Between a drone's motor and its plywood firewall goes an adapter, 100 a year. All positions are from the motor's axis. The motor is 50 mm in diameter and has four M3 threads on a 30 mm circle in its flat rear face. The firewall has four M4 inserts on a 44 mm square. Three motor leads, each 3 mm thick, pass from front to rear 17 mm below the axis, within 5 mm of the centre line. The propeller pulls forwards with up to 40 N and twists with 0.8 N m. At the field, the motor and this adapter should come off together from the front.

The firewall's screws lie outside the motor and the motor's screws behind it, so a cross with four diagonal arms joins them with the least metal. It is cut by laser from 3 mm 6061-T6, with arms 12 mm wide.

Each arm takes 10 N of pull over the 16 mm between its two screws. Even if the whole countersink is counted as missing, the stress is 161 / (5.3 × 3² / 6) = 20 MPa.

The M3 holes are countersunk from behind, so the heads lie flush and the cross sits flat on the firewall. The M4 holes are 31.1 mm from the axis. Their 7.6 mm heads clear the motor by 2.3 mm, so a key reaches them with the motor in place, and both come off together. The leads pass between the lower arms with more than 2 mm to spare. The inner corners have 6 mm radii, which spare them a notch under vibration.

The model, in CadQuery:

```python
"""Cross mount. The motor is screwed to it from behind, at z = 0."""

import math
import cadquery as cq

SIDES = (-1, 1)
CLEAR = {2: 2.2, 3: 3.4, 4: 4.5, 6: 6.4}
MOUNT_HALF = 22
MOUNT_T = 3
MOUNT_ARM = 12
MOTOR_PCD = 30
COUNTERSINK = 6.72  # ISO 10642 M3
MOUNT_BOLTS = [(x * MOUNT_HALF, y * MOUNT_HALF) for x in SIDES for y in SIDES]

arm_length = 2 * math.hypot(MOUNT_HALF, MOUNT_HALF) + MOUNT_ARM

mount = (
    cq.Workplane("XY")
    .slot2D(arm_length, MOUNT_ARM, 45)
    .extrude(MOUNT_T)
    .union(cq.Workplane("XY").slot2D(arm_length, MOUNT_ARM, 135).extrude(MOUNT_T))
    .edges("|Z")
    .filter(lambda e: math.hypot(e.Center().x, e.Center().y) < MOUNT_ARM)
    .fillet(MOUNT_ARM / 2)
)

mount = (
    mount.faces("<Z")
    .workplane(origin=(0, 0, 0))
    .hole(2 * MOUNT_ARM / 3)
    .faces("<Z")
    .workplane(origin=(0, 0, 0))
    .pushPoints(MOUNT_BOLTS)
    .hole(CLEAR[4])
    .faces("<Z")
    .workplane(origin=(0, 0, 0))
    .polarArray(MOTOR_PCD / 2, 45, 360, 4)
    .cskHole(CLEAR[3], COUNTERSINK, 90)
)

result = mount
```
